One of nine coils in a 2 kW servo motor, wound directly on its stator tooth.

- Tooth: 9 wide and 90 long, with 0.5 of insulation on each side. Wire may lie from 24.7 to 37.3 from the shaft axis. Round caps at both ends rise 6 above the core.
- The next teeth stand at 40° either way and carry the same coil. A needle 2.4 thick must still pass between finished coils.
- Three coils in series make a phase, which carries 12.4 A continuously and must then give 6.36 N m. Each turn per coil is worth about 0.0208 N m/A when hot.
- Both wire ends go to a board 1.6 thick, whose near face is 15.5 behind the core.
- Insulation for 155 °C.
- 45,000 a year.

The torque asks for 6.36/12.4 = 0.513 N m/A. With 24 turns I get 0.50, with 25 a bare 0.52, with 26 turns 0.54, so I wind 26 for some margin.

The wire is 1.3 mm enamelled copper, 1.35 mm over its enamel, laid at a pitch of 1.4 mm. Nine turns fill the 12.6 mm along the tooth. The slot narrows toward the shaft, so the layers above hold 8, 6 and 3 turns and are pushed outward. At the tightest place finished neighbours stay 2.97 mm apart, and the needle passes.

Winding starts and finishes at the rear, which brings both ends straight through the board to stand 0.9 mm beyond it for soldering. The rear bends of the upper layers stand out by 1.6 and 3.2 mm to clear the crossings below.

The price is a current density of 12.4/1.33 = 9.3 A/mm². The coil is varnished to fix the turns and help its heat into the core.

CAD program (CadQuery, mm):

```python
"""Coil. Both ends stand out at the rear; z = 0 is the middle of the core."""

import cadquery as cq

STATOR_Z = -42.5
STATOR_L = 90
TOOTH_W = 9
SLOT_IN = 24.2
LINER_T = 0.5  # solid insulation between wire and iron; varnish seals its joints with the end insulators
LINER_PROUD = 1
BOARD_POST_H = 15.5
COPPER_D, ENAMEL = 1.3, 0.025
WIRE_D = COPPER_D + 2 * ENAMEL  # the wire comes enamelled
WIRE_PITCH = 1.4
COIL_LAYERS = ((0, 8, 0), (8, 1, 1.6), (3, 8, 1.6), (8, 6, 3.2))
CONNECTION_T = 1.6
COIL_TIP_L = 0.9
CORE_BACK_Z = STATOR_Z - STATOR_L
CONNECTION_Z = CORE_BACK_Z - BOARD_POST_H
COIL_TIP_Z = CONNECTION_Z - CONNECTION_T - COIL_TIP_L
LINER_L = STATOR_L + 2 * LINER_PROUD
COIL_Z = STATOR_Z - STATOR_L / 2


def coil_runs():
    """The wire's straight runs in winding order, for a tooth along +x: their place in the slot, and z of start and end from the core's middle."""
    first_x, first_y, half = SLOT_IN + LINER_T + WIRE_PITCH / 2, TOOTH_W / 2 + LINER_T + WIRE_D / 2, LINER_L / 2
    turns = []
    for layer, (first, last, climb) in enumerate(COIL_LAYERS):
        step = 1 if last > first else -1
        turns += [(k, first_y + layer * WIRE_PITCH, climb) for k in range(first, last + step, step)]
    # a rear bend that skips places climbs over both its neighbours
    bends = [-half - (a[2] + b[2]) * (1 if abs(a[0] - b[0]) > 1 else 0.5) for a, b in zip(turns, turns[1:])]
    rear = [COIL_TIP_Z - COIL_Z, *bends, COIL_TIP_Z - COIL_Z]
    runs = []
    for (k, y, _), start, end in zip(turns, rear, rear[1:]):
        x = first_x + k * WIRE_PITCH
        runs += [((x, y), start, half), ((x, -y), half, end)]
    return runs


runs = coil_runs()
edges = []
for k, (here, start, end) in enumerate(runs):
    edges.append(cq.Edge.makeLine(cq.Vector(*here, start), cq.Vector(*here, end)))
    if k < len(runs) - 1:
        edges.append(
            cq.Edge.makeTangentArc(
                cq.Vector(*here, end), cq.Vector(0, 0, end - start), cq.Vector(*runs[k + 1][0], end)
            )
        )
wire = cq.Wire.assembleEdges(edges)

coil = (
    cq.Workplane("XY", origin=(*runs[0][0], runs[0][1]))
    .circle(WIRE_D / 2)
    .sweep(wire, transition="transformed")
)

result = coil
```
